- Front face of a laboratory instrument's control panel. It frames the display and keeps drips out of the joint round the display's pane.
- It lies in a flat recess 0.3 mm deep. Datum in mm: x from the middle, y up the panel.
- Recess edge: straight at the top between (±96.7, 1.7); sides curve through (±103.7, -36) to (±108.2, -74.2); the lower edge curves through (0, -88.7).
- Clear pane, flush with the recess floor: 89 x 31, centred at (0, -29.5). The figures behind it fill 70.3 x 10.9.
- Two encoders at (±41, -69). Their nuts, 10 across flats, tighten on the recess floor. Knobs 29 across turn 1.5 above it.
- A 3 mm lamp at (21, -51.5) stands 0.7 above the floor.
- Wiped with mild soap or 70% ethanol, -10 to 40 °C.
- 3,000 a year.

A thin film with adhesive on its back can frame the display and seal the pane in one piece. I use polyester, which withstands alcohol, and cut it on a steel-rule die because every edge lies in one plane.

At 0.25 mm thick, film and adhesive together, it sits just below the rim of the 0.3 mm recess, so a cloth doesn't catch its edge. The outline leaves 0.2 mm to the recess, and 1 mm corner radii avoid sharp tips that would peel.

The window is 76 x 17 mm. It leaves about 3 mm round the figures and overlaps the pane by 6.5 mm at the ends and 7 mm above and below. That overlap covers the pane's joint.

The knob holes are 18 mm across. The encoder nuts, 11.5 mm over their corners, then clamp the panel itself and not the soft film, and the 29 mm knobs hide the holes. The lamp passes through a 3.4 mm hole.

The model, in build123d:

```python
"""Overlay."""

from build123d import *

OVERLAY_TOP, OVERLAY_SIDE, OVERLAY_CORNER, OVERLAY_NOSE = (96.5, 1.5), (103.5, -36), (108, -74), -88.5
OVERLAY_T = 0.25
WINDOW, WINDOW_Y = (76, 17), -29.5
LAMP_AT = (21, -51.5)
KNOB_X = 41
KNOB_Y = -69
KNOBS = [(-KNOB_X, KNOB_Y), (KNOB_X, KNOB_Y)]


def overlay_outline(side=0, nose=0, top=0):
    """The overlay's edge, grown by a margin at the sides, the nose and the top."""
    upper, corner = (OVERLAY_TOP[0] + side, OVERLAY_TOP[1] + top), (OVERLAY_CORNER[0] + side, OVERLAY_CORNER[1] - nose)
    with BuildSketch() as outline:
        with BuildLine():
            ThreePointArc(upper, (OVERLAY_SIDE[0] + side, OVERLAY_SIDE[1]), corner)
            mirror(about=Plane.YZ)
            Line(upper, (-upper[0], upper[1]))
            ThreePointArc(corner, (0, OVERLAY_NOSE - nose), (-corner[0], corner[1]))
        make_face()
    return outline.sketch


with BuildPart() as overlay:
    with BuildSketch() as film:
        add(overlay_outline())
        fillet(film.vertices(), 1)
        with Locations((0, WINDOW_Y)):
            RectangleRounded(*WINDOW, 0.5, mode=Mode.SUBTRACT)
        with Locations(*KNOBS):
            Circle(9, mode=Mode.SUBTRACT)
        with Locations(LAMP_AT):
            Circle(1.7, mode=Mode.SUBTRACT)
    extrude(amount=OVERLAY_T)

result = overlay.part
```
